Background: a robot leg made of two parallelogram linkages, with a rigid block between them. This is the block.

Side view datum: x to the rear, z up, z = 0 at the upper front pivot.

- Front pivots at (-12, 0) and (-12, -56). Bars with inner faces 44.2 mm apart straddle the block. M3 screws clamp their bearings' inner rings to its outer faces.
- Upper rear pivot at (12, -14): the thigh's end, 38 mm wide, turns between two flanged 3 x 8 x 3 bearings held in the block.
- Shank motor at (12, -42): disc faces 39.2 mm apart, 20 mm across, M2 threads on a 14 mm circle, centre screw head 7.97 mm wide.
- Thigh and shank fold backward, up to 75 and 92 degrees, and 20 degrees the other way.
- Loads: up to 110 N at each front pivot pair, 2.45 N m at the motor.
- 600 a year, two per robot.

Four axes have to stay parallel in one stiff piece. I fold a U from 2 mm 5052-H32 sheet with its legs 39.2 mm apart inside, so they lie on the motor's discs. Outside they measure 43.2 mm, which leaves the front bars 0.5 mm on each side.

Thigh and shank both fold to the rear, so the web goes in front. It is 28 mm high, with a window of 27 x 10 mm. Short slots at the ends of the folds keep the sheet from tearing where the legs run on past the web to the front pivots.

The bearing seats are reamed to 8.03 mm, in line and after folding, with room for retaining compound and a small lead-in. The disc eyes are reamed to 8 mm for the centre screws' heads. The front pivot holes are tapped M3. The 110 N splits into 55 N a leg, which is little for 2 mm plate, so a 22 x 9 mm slot in each leg takes out weight.

The part in CadQuery (millimetres):

```python
"""Knee."""

from math import acos, atan2, cos, hypot, pi, sin, sqrt
import cadquery as cq

T = 2
M2_FITTED = 2.15
M2_CLEAR = 2.4
M3 = 3
SERVO_D = 34
CASE = SERVO_D / 2
DISC_D = 20
DISC_UP = 2.6
DISC_PCD = 14
DISC_EYE = 8
FORK = CASE + DISC_UP  # half the width over both discs; a fork's legs spring over their chamfers
EAR_R = DISC_D / 2
BEARING_D = 8
SEAT_D = BEARING_D + 0.03  # reamed, with room for retaining compound
SEAT = dict(diameter=SEAT_D, cskDiameter=SEAT_D + 0.6, cskAngle=90, depth=T)  # with its lead-in
BOSS_R = 5.5
PIVOT_X = 12
PIVOT_Z = 14
KNEE_H = 56
KNEE_FRONT = -PIVOT_X - 2.5


def wrap(sketch, *discs):
    """The outline of a band drawn anticlockwise round discs (x, y, r): r = 0 is a corner, r < 0 a hollow."""
    spans = []
    for (x0, y0, r0), (x1, y1, r1) in zip(discs, discs[1:] + discs[:1]):
        spans.append(atan2(y1 - y0, x1 - x0) - acos((r0 - r1) / hypot(x1 - x0, y1 - y0)))
    for k, (x, y, r) in enumerate(discs):
        before, after = spans[k - 1], spans[k]
        turn = (after - before) % (2 * pi) - (2 * pi if r < 0 else 0)
        arc = [(x + r * cos(before + f * turn), y + r * sin(before + f * turn)) for f in (0, 0.5, 1)]
        sketch = sketch.lineTo(*arc[0]) if k else sketch.moveTo(*arc[0])
        if r:
            sketch = sketch.threePointArc(arc[1], arc[2])
    return sketch.close()


def fold(start, height, t=T):
    """A right-angle fold about the upright line from start, from direction -Y round to direction -X."""
    inner, outer = t / sqrt(2), 2 * t / sqrt(2)
    return (
        cq.Workplane("XY", origin=start)
        .moveTo(0, -t)
        .lineTo(0, -2 * t)
        .threePointArc((-outer, -outer), (-2 * t, 0))
        .lineTo(-t, 0)
        .threePointArc((-inner, -inner), (0, -t))
        .close()
        .extrude(height)
    )


def disc_holes(plate, x=0, y=0):
    """What mates with a servo disc: a reamed eye for its pilot, and eight M2 holes on a 14 circle, of which one is drilled close, in one jig with the eye, and clocks the bracket."""
    return (
        plate.center(x, y)
        .circle(DISC_EYE / 2)
        .cutBlind(T)
        .polarArray(DISC_PCD / 2, 45, 360, 1)
        .circle(M2_FITTED / 2)
        .cutBlind(T)
        .polarArray(DISC_PCD / 2, 90, 270, 7)
        .circle(M2_CLEAR / 2)
        .cutBlind(T)
    )


flat, front, top, low = FORK - T, KNEE_FRONT, -PIVOT_Z, PIVOT_Z - KNEE_H

side = (
    wrap(
        cq.Workplane("XZ", origin=(0, -FORK, 0)),
        (-PIVOT_X, -KNEE_H, BOSS_R),
        (-2, low - 8, -3),
        (PIVOT_X, low, EAR_R),
        (PIVOT_X + 10, low + 14, -5),
        (PIVOT_X, top, BOSS_R),
        (-PIVOT_X, 0, BOSS_R),
    )
    .extrude(T)
    .pushPoints([(front - BOSS_R, -KNEE_H / 2)])
    .rect(2 * BOSS_R, top - low)
    .cutBlind(T)
    .pushPoints([(front - 2.5, top + T / 2), (front - 2.5, low - T / 2)])
    .slot2D(8, T)  # fold reliefs
    .cutBlind(T)
    .pushPoints([(-2.5, -22)])
    .slot2D(22, 9, 90)
    .cutBlind(T)
    .pushPoints([(-PIVOT_X, 0), (-PIVOT_X, -KNEE_H)])
    .circle(M3 / 2)
    .cutBlind(T)
)
side = disc_holes(side, PIVOT_X, low)
side = (
    side.copyWorkplane(cq.Workplane("XZ", origin=(0, -FORK - T, 0)))
    .pushPoints([(PIVOT_X, top)])
    .cskHole(**SEAT)
)
side = side.union(fold((front, -flat, low), top - low))

web = cq.Workplane("YZ", origin=(front - T, 0, -KNEE_H / 2))
window = web.rect(27, 10).extrude(-T).edges("|X").fillet(3)
web = web.rect(2 * flat, top - low).extrude(-T).cut(window)

result = side.union(side.mirror("XZ")).union(web)
```
